Design the inboard half of a split wheel for a 67 kg robot. It carries the tyre and takes the drive.

The datum is the parting plane at the tyre's middle. The tyre, 2.50-4, sits on a 100 mm diameter, 24 mm wide on your side. The outboard half has a 4 mm web, five M5 screws on a 29 mm radius, five 20 mm windows on a 35 mm radius midway between the screws, and a 38 mm bore to centre it. The axle is 19.97 mm in diameter with a 6 mm key. Its shoulder is 8 mm inboard and its end 15.5 mm outboard. A cap with an M8 screw clamps the wheel against that shoulder.

A fixed bearing housing, 56 mm across, reaches to 12 mm inboard of the datum. Torque is 14 N m rated and 25 N m peak, and a kerb gives 490 N. Mud and water are normal, and the wheel must come off by hand. 400 a year.

The fixed housing reaches almost to the tyre's middle, so the rim is a deep dish open to the inboard side. Its bore is 93 mm, and its 8 mm web lies right at the parting plane, 4 mm clear of the housing.

At 400 a year this is a turned part, 6061-T6 in two set-ups, then drilled, tapped, broached and anodised. The barrel under the tyre is 3.5 mm thick, with a 121 mm flange to hold the bead.

The hub runs 16 mm outboard of the plane. It centres the other half on its outside, and stands 0.5 mm past the axle's end so that the cap clamps the hub and not the axle. The key's straight 14 mm bears 2.5 mm deep in the hub. At 25 N m that is 2500 N on 35 mm², or 71 MPa, which the aluminium carries.

The web is thick enough for five M5 threads. Five 20 mm windows between them save weight and let mud and water out of the dish.

The part in build123d (millimetres):

```python
"""Inner rim."""

import math
from build123d import *

LEAD_IN = 0.5
TYRE_BEAD = 100
RIM_W = 48
HUB_BORE = 20
RIM_FLANGE = 121
RIM_LIP = 3
RIM_BORE = 93
RIM_WEB = 8
HUB_D = 38
HUB_END = 16
HUB_KEY = 6
RIM_BOLT_R, RIM_WINDOW_R, RIM_WINDOW, SPOKES = 29, 35, 20, 5
DOWN = (Align.CENTER, Align.CENTER, Align.MAX)


def ring_of(radius, count, start=0):
    return [(radius * math.cos(math.radians(start + k * 360 / count)), radius * math.sin(math.radians(start + k * 360 / count))) for k in range(count)]


def outline(points, plane=Plane.XY, radius=0):
    with BuildSketch(plane) as sketch:
        with BuildLine():
            Polyline(*points, close=True)
        make_face()
        if radius:
            fillet(sketch.vertices(), radius)
    return sketch.sketch


def turned(profile):
    """Revolves a half section of (diameter, z) about z."""
    revolve(outline([(d / 2, z) for d, z in profile], Plane.XZ), Axis.Z)


def drill(places, diameter, depth):
    with Locations(*places):
        Cylinder(diameter / 2, depth, align=DOWN, mode=Mode.SUBTRACT)


def block(x, y, z, mode=Mode.ADD):
    """A box from and to on each axis."""
    with Locations((sum(x) / 2, sum(y) / 2, sum(z) / 2)):
        Box(abs(x[1] - x[0]), abs(y[1] - y[0]), abs(z[1] - z[0]), mode=mode)


KEY_DEPTH = {4: (2.5, 1.8), 5: (3, 2.3), 6: (3.5, 2.8)}  # DIN 6885: in the shaft, in the hub


def keyway(diameter, key, z):
    block((0, diameter / 2 + KEY_DEPTH[key][1]), (-key / 2, key / 2), z, Mode.SUBTRACT)


def rim_half(web):
    """From the parting face round the tyre's seat to the floor of the dish."""
    edge, c = RIM_W / 2 + RIM_LIP, LEAD_IN
    return [(TYRE_BEAD - 2 * c, 0), (TYRE_BEAD, c), (TYRE_BEAD, RIM_W / 2), (RIM_FLANGE - 2 * c, RIM_W / 2), (RIM_FLANGE, RIM_W / 2 + c), (RIM_FLANGE, edge - c),
            (RIM_FLANGE - 2 * c, edge), (RIM_BORE + 4, edge), (RIM_BORE, edge - 2), (RIM_BORE, web)]


d, c = HUB_BORE, LEAD_IN
with BuildPart() as rim:
    turned([(u, -z) for u, z in rim_half(RIM_WEB)] + [(d + 2 * c, -RIM_WEB), (d, c - RIM_WEB), (d, HUB_END), (HUB_D - 0.05 - 2 * c, HUB_END), (HUB_D - 0.05, HUB_END - c), (HUB_D - 0.05, 0)])
    keyway(d, HUB_KEY, (-RIM_WEB, HUB_END))
    drill([(*p, 0) for p in ring_of(RIM_BOLT_R, SPOKES, 180 / SPOKES)], 5, RIM_WEB)
    drill([(*p, 0) for p in ring_of(RIM_WINDOW_R, SPOKES)], RIM_WINDOW, RIM_WEB)

result = rim.part
```
